- One pivot of a robot's wrist, with a fast drive shaft running through its middle.
- Datum: the wrist's middle plane, distances outward along the pivot axis.
- Fork cheek: 38 mm H7 bore from 31.5 to 39, four M3 threads on a 45 mm circle, and a 53 mm recess outside its seat face at 39.
- The wrist housing swings on a 25 x 37 x 7 ball bearing at 19 to 26. Its lip seal, for a 38 mm shaft, sits at 26 to 30. Up to 400 N across the axis.
- The 8 mm shaft turns at up to 8,400 rpm in two 8 x 16 x 5 ball bearings, at 19 to 24 and 39 to 44. It carries a bevel gear at the inner end, whose mesh must not shift, and a belt pulley from 45 outward.
- Grease fills the wrist; the belt must stay dry, and hose water must stay out.
- Quantity: 4,000 a year.

Everything here is concentric, so I make it as one cartridge, turned from C45 and ground at the wrist bearing's seat and the seal's track.

Outside, a 25 mm seat carries the wrist's bearing against a 28 mm step. A 38 mm land then serves both the lip seal and the cheek's bore, with an O-ring groove inside the cheek. The 51 mm flange is 5 mm thick and ends at 44, 1 mm short of the pulley.

Inside, the bearing behind the gear rests on a shoulder at 24, which fixes the mesh. The outer bearing's seat is 0.6 mm deeper than the bearing, for a wave spring that takes up the end play. Between them a 14 mm seat holds a small lip seal on the shaft, which keeps grease from the belt. The two bearing seats at the inner end lie one inside the other, with 4.5 mm of steel between them.

The part in FreeCAD (millimetres):

```python
"""Cheek carrier."""

import math

import FreeCAD as App
import Part
from FreeCAD import Vector

PLAY = 0.04  # off the pilot's diameter
PRESS = 0.01  # most interference of a ball bearing's inner ring; the outer rings slide in H7 bores
LEAD_IN = 0.5
CHEEK_SEAT = 39


def ring(pcd, count, start=0):
    return [(pcd / 2 * math.cos(a), pcd / 2 * math.sin(a)) for k in range(count) for a in [math.radians(start + 360 * k / count)]]


O_GROOVE = 2
O_DEPTH = 1.2
PILOT_GROOVE, RING_GAP = 4.5, 1  # from the flange's seat to the far side of the O-ring's groove, and from the wrist's bearing to the 38 mm land
WRIST_BEARING, WRIST_SEAL = (25, 37, 7), (38, 46, 4)  # 6805
SHAFT_BEARING = (8, 16, 5)  # 688
SPRING_GAP = 0.6
CROSS_SEAL, CROSS_SEAL_Y = (8, 14, 4), 25
CARRIER_FROM, CARRIER_TO, CARRIER_PILOT = 19, 44, WRIST_SEAL[0]  # along the shafts, from where they cross
CHEEK_CARRIER_D, CHEEK_CARRIER_SCREWS = 51, ring(45, 4, 45)
CLEAR = {3: 3.4, 4: 4.5, 5: 5.5}


def turned(profile):
    """A profile of (radius, height) corners, revolved about the Z axis."""
    points = [Vector(r, 0, z) for r, z in profile]
    outline = Part.makePolygon(points + points[:1])
    return Part.Face(outline).revolve(Vector(0, 0, 0), Vector(0, 0, 1), 360)


def broken(corners):
    """A turned profile in which each corner (radius, height, chamfer) is cut back by its chamfer."""
    out = []
    for k, (r, z, *cut) in enumerate(corners):
        near = [Vector(c[0] - r, c[1] - z, 0).normalize() for c in (corners[k - 1], corners[(k + 1) % len(corners)])]
        out += [(r + v.x * cut[0], z + v.y * cut[0]) for v in near] if cut else [(r, z)]
    return out


def pilot(d, play=PLAY):
    return (d - play) / 2


def journal(bearing):
    """The radius of a bearing's seat, within k5."""
    return (bearing[0] + min(PRESS, bearing[0] / 2000)) / 2


def carrier_profile(outside, end, between):
    """A cartridge for a mitre gear's shaft. The 688 bearing behind the gear lies on a shoulder; the other floats on a wave spring."""
    seat, width = SHAFT_BEARING[1] / 2, SHAFT_BEARING[2]
    floor, shoulder = end - width - SPRING_GAP, CARRIER_FROM + width
    return broken([(seat, CARRIER_FROM, 0.3), *outside, (seat, end, 0.3), (seat, floor), *between(floor, shoulder), (seat, shoulder)])


def cheek_carrier_profile():
    seat, land, shoulder, abutment = journal(WRIST_BEARING), pilot(CARRIER_PILOT), CARRIER_FROM + WRIST_BEARING[2], WRIST_BEARING[0] / 2 + 1.5
    seal, back = CROSS_SEAL[1] / 2, CROSS_SEAL_Y + CROSS_SEAL[2]
    outside = [(seat, CARRIER_FROM, LEAD_IN), (seat, shoulder), (abutment, shoulder), (abutment, shoulder + RING_GAP), (land, shoulder + RING_GAP, 1),
               (land, CHEEK_SEAT), (CHEEK_CARRIER_D / 2, CHEEK_SEAT), (CHEEK_CARRIER_D / 2, CARRIER_TO, 0.3)]
    return carrier_profile(outside, CARRIER_TO, lambda z1, z0: [(seal - 1.5, z1), (seal - 1.5, back), (seal, back), (seal, z0, 0.2)])


profile = cheek_carrier_profile()
# flange screws
holes = [Part.makeCylinder(CLEAR[3] / 2, CARRIER_TO - CHEEK_SEAT, Vector(x, y, CHEEK_SEAT)) for x, y in CHEEK_CARRIER_SCREWS]
d = CARRIER_PILOT
z = CHEEK_SEAT - PILOT_GROOVE

groove = Part.makeCylinder(d / 2, O_GROOVE, Vector(0, 0, z)).cut(
    Part.makeCylinder(d / 2 - O_DEPTH, O_GROOVE, Vector(0, 0, z)))

piece = turned(profile)
for tool in [*holes, groove]:
    piece = piece.cut(tool)

result = piece
Part.show(result)
```
